Three filament connections and one ion-current connection of a vacuum gauge need a conductor through the wall, 6,000 a year in all. Taking the vacuum-side face of a Kovar cap as datum, the conductor passes a 1.55 mm hole in the cap and a 1.8 mm bore in the ceramic behind it, and ends 40.7 mm behind the datum in a plug socket for 1.5 mm pins; in front it ends at 5.1 mm, where a coupler with a 1.7 mm bore starts 1.1 mm from the cap and clamps it with a screw at 3.5 mm, or where a fine collector wire lies along 3 mm of its side. It carries up to 3.5 A, must hold its height while it is joined to the cap, and has to seal there against 1 bar to 1e-9 mbar l/s through repeated bakes at 450 °C.

The pin has to seal at the cap and set its own height there, and one bead does both. It is 3 mm across and sits flat on the cap, with π/4 × (3² − 1.55²) = 5.2 mm² of face for the braze. At 0.8 mm high it stays 0.3 mm short of the coupler. Above a 0.3 mm rim it tapers to the shank, which leaves more than 4 mm of straight pin for the clamp screw or the collector wire.

I cold head it from 1.5 mm wire. The bead takes about 2.4 mm of wire, 1.6 diameters, which one blow can upset. Turning from 3 mm bar would cut away three quarters of the section along nearly all of the 45.8 mm length.

Kovar matches the cap through the bakes. It conducts poorly, but 0.00049 Ω mm × 45.8 / 1.77 mm² is 13 mΩ, a loss of 0.04 V at 3.5 A. Nickel plating serves the braze and the plug contact, and 0.2 mm chamfers lead the ends into socket and coupler.

The model, in OpenSCAD:

```openscad
// Short pin. Its origin lies on the cap's vacuum-side face, with +Z into the vacuum.
// The _Z values count from the face of the gauge's flange, 15.7 mm behind that.

$fn = 96;

HEADER_Z = -3.5;
SEAT_DEPTH = 0.4;
SEAT_Z = HEADER_Z - SEAT_DEPTH;
INSULATOR_L = 19.3;
SEAL_T = 0.3;
CAP_Z = SEAT_Z + INSULATOR_L + SEAL_T;
PIN_D = 1.5;
PIN_CHAMFER = 0.2;
// upset on each pin and brazed flat on its cap
BEAD_D = 3;
BEAD_RIM = 0.3;
BEAD_H = 0.8;
// the ends: in the plug socket behind, in the coupler or beside the collector wire in front
PIN_FOOT_Z = -25;
PIN_Z = 20.8;

module pin() {
    foot = PIN_FOOT_Z - CAP_Z;
    top = PIN_Z - CAP_Z;

    rotate_extrude()
        polygon([
            [0, foot],
            [PIN_D / 2 - PIN_CHAMFER, foot],
            [PIN_D / 2, foot + PIN_CHAMFER],
            [PIN_D / 2, 0],
            [BEAD_D / 2, 0],
            [BEAD_D / 2, BEAD_RIM],
            [PIN_D / 2, BEAD_H],
            [PIN_D / 2, top - PIN_CHAMFER],
            [PIN_D / 2 - PIN_CHAMFER, top],
            [0, top]
        ]);
}

pin();
```
